The front of a benchtop thermal cycler slopes at 45° and holds a touchscreen. This cover closes the slope. In mm: u from the middle, v up the slope from a line 13.5 above the bench, w outward from the cover's face.

- Side covers: 330 wide overall, front edges at w −12.5.
- A removable module above has a level underside, 184.5 above the bench.
- Display: 203 × 146, centred at v 104, front at w 0. The cover mustn't touch it.
- Support plate: face at w −10.5; holes of 3.4 for the cover at u ±128, v 68 and 140, reached from behind.
- Four 7 mm posts of the screen's bezel pass through at u ±113, v 52 and 156.
- A trim frame, 266 × 184, lies on the face round the display.
- A nameplate, 27 × 24 with 3 mm corners, needs a locating seat at v 213.
- Wiped with 70% ethanol; flammability V-0.
- Yearly need: 3,000.

I make the cover as a shallow tray, 12 mm deep with 3 mm walls, injection moulded in PC-ABS V0. One shot gives the rounded rim, the openings and the screw bosses, and at 3,000 a year that pays for the mould.

The tray's rim ends 0.5 mm in front of the side covers. Its upper end is cut level at 184 mm above the bench, so the module lifts away freely. The sides have 2° of draft and the outer edge an 8 mm radius, over which a cloth runs easily.

The display's opening is 205 × 148 mm, or 1 mm clear all round. The bezel's posts get holes of 7.4 mm.

Four bosses reach 7.5 mm back from the inside of the face to the support plate. The screws enter from behind, so no heads show or collect dirt. Each boss is cored 1 mm into the face, which thins the plastic there and limits sink marks.

A recess 0.5 mm deep and 28 × 25 mm places the nameplate.

CAD program (OpenSCAD, mm):

```openscad
// Front cover.

$fn = 96;
eps = 0.01;

HALF = 165;
SEAM = 184;
WALL = 3;
FRONT_Z = 13.5;
CAP = 12;
LENGTH = 400;
CORNER = 48;
DRAFT = 2;
EDGE = 8;
SCREEN_V = 104;
DISPLAY = [203, 146, 10.5];
BADGE = [27, 24, 3];
BADGE_V = 213;
BEZEL_BOSSES = [113, 52];
CAP_BOSSES = [128, 36];

function arc(c, r, from, to, steps = 24) =
    [for (i = [0:steps]) let (a = from + (to - from) * i / steps)
        c + r * [cos(a), sin(a)]];

// The children at four corners around the middle.
module corners(p, middle = 0) {
    for (x = [-1, 1], y = [-1, 1])
        translate([x * p[0], middle + y * p[1], 0]) children();
}

// A round peg standing on z = 0, with its root sunk by eps.
module peg(d, length, draft = 0) {
    translate([0, 0, -eps])
        cylinder(r1 = d / 2 + eps * tan(draft),
                 r2 = d / 2 - length * tan(draft),
                 h = length + eps);
}

// Rounded rectangle, extruded upwards.
module pad(w, h, r, depth) {
    linear_extrude(depth)
        offset(r) square([w - 2 * r, h - 2 * r], center = true);
}

// One drafted corner of the cover, rounded over at the top.
module corner_post(r, edge) {
    middle = [r - (CAP - edge) * tan(DRAFT) - edge / cos(DRAFT), CAP - edge];
    rotate_extrude($fn = 192)
        polygon(concat([[0, 0], [r, 0]],
                       arc(middle, edge, DRAFT, 90),
                       [[0, CAP]]));
}

// Everything in front of the sloping seam, its top edge rounded.
module seam_side(inset, edge) {
    seam = sqrt(2) * (SEAM - inset - FRONT_Z);
    bottom = -CAP - inset - 1;
    z = -inset - edge;
    y = seam - sqrt(2) * edge - z;
    rotate([90, 0, 90])
        linear_extrude(2 * HALF + 2, center = true)
            polygon(concat([[-1, bottom], [seam - bottom, bottom]],
                           arc([y, z], edge, 45, 90),
                           [[-1, -inset]]));
}

// The front cover's solid body, so far under its skin.
module cap(inset) {
    intersection() {
        translate([0, 0, -CAP - inset])
            hull()
                corners([HALF - CORNER, LENGTH / 2 - CORNER], LENGTH / 2)
                    corner_post(CORNER - inset, EDGE - inset);
        seam_side(inset, EDGE - inset);
    }
}

difference() {
    union() {
        difference() {
            cap(0);
            cap(WALL);
        }
        corners(CAP_BOSSES, SCREEN_V)
            translate([0, 0, -WALL])
                mirror([0, 0, 1]) peg(7, DISPLAY[2] - WALL, 1);
    }

    translate([0, SCREEN_V, -WALL - eps])
        pad(DISPLAY[0] + 2, DISPLAY[1] + 2, 2, WALL + 2 * eps);
    translate([0, BADGE_V, -0.5])
        pad(BADGE[0] + 1, BADGE[1] + 1, BADGE[2] + 0.5, 0.5 + eps);
    corners(BEZEL_BOSSES, SCREEN_V)
        translate([0, 0, -WALL]) peg(7.4, WALL + eps);
    corners(CAP_BOSSES, SCREEN_V)
        translate([0, 0, -DISPLAY[2]]) peg(2.4, 8.5, 0.5);
}
```
